Two upright posts guide a mower's cutting deck as it rises and sinks 200 mm inside the frame; you are designing the post. 600 a year.

Datum: the top face of the 6 mm foot plate that carries the post. The foot has an 18.3 mm hole on the post's axis. Two fixed plastic bushes of 25.4 mm bore guide the post. With the deck at its lowest working height they reach from 207.5 to 225.5 mm and from 303.5 to 321.5 mm above the datum.

If the deck sinks 2.5 mm further, an M16 washer and locknut (3 and 19.6 mm high) on the post's top must land on the upper bush and hold 600 N.

On a steep bank one post may take the whole side load of 760 N at the lower bush. Rain, grit and grass juice reach the sliding face, which gets no grease.

Bending at the foot is worst with the deck low: 760 N × 207.5 mm = 158 N m. A solid 25 mm bar has a section modulus of 1,534 mm³, so the stress is 103 MPa. S355 carries that and can be welded to the foot. The 25 mm also gives 0.4 mm of play in the bushes.

The post is turned against a centre. An 18 mm spigot, 4 mm long, centres it in the foot. The shoulder for the stop washer is at 324 mm, which is 321.5 + 2.5. Above it stand 25 mm for the M16 thread, with a 13 mm neck at its root so that the thread runs out cleanly. The locknut ends 2.4 mm below the top.

Zinc plating after welding keeps rust off at first. It is soft and only about 0.01 mm thick, so grit will in time rub it through where the bushes bear, and the post will rust there. Look at the sliding face each season, and change a post that has gone rough before it wears out its bushes. Paint would wear off in the bushes too, and at some 0.08 mm thick it would first take 0.16 mm of the play.

CAD program (FreeCAD, mm):

```python
"""Guide post."""

import FreeCAD as App
import Part
from FreeCAD import Vector

POST_D = 25
POST_STUD = 25
FOOT = (60, 110, 6)
POST_SPIGOT = 18
GUIDE_Z = (328, 430)
GUIDE_COLLAR = 7.5
LIFT_RANGE, OVERTRAVEL = (-80, 120), 2.5  # the posts' washers catch the deck so far below its lowest working height
DECK_Z = 190


def spin(profile):
    """A profile of (r, z) revolved about z."""
    points = [Vector(r, 0, z) for r, z in profile]
    face = Part.Face(Part.makePolygon(points + points[:1]))
    return face.revolve(Vector(0, 0, 0), Vector(0, 0, 1), 360)


POST_H = GUIDE_Z[1] + GUIDE_COLLAR - LIFT_RANGE[0] + OVERTRAVEL - DECK_Z - FOOT[2]  # cut to suit that stop
POST = [
    (0, -FOOT[2] + 2),
    (POST_SPIGOT / 2 - 0.5, -FOOT[2] + 2),
    (POST_SPIGOT / 2, -FOOT[2] + 2 + 0.5),
    (POST_SPIGOT / 2, 0),
    (POST_D / 2, 0),
    (POST_D / 2, POST_H - 1),
    (POST_D / 2 - 1, POST_H),
    (6.5, POST_H),
    (6.5, POST_H + 4),
    (8, POST_H + 4),
    (8, POST_H + POST_STUD - 1.5),
    (8 - 1.5, POST_H + POST_STUD),
    (0, POST_H + POST_STUD),
]

result = spin(POST)
Part.show(result)
```
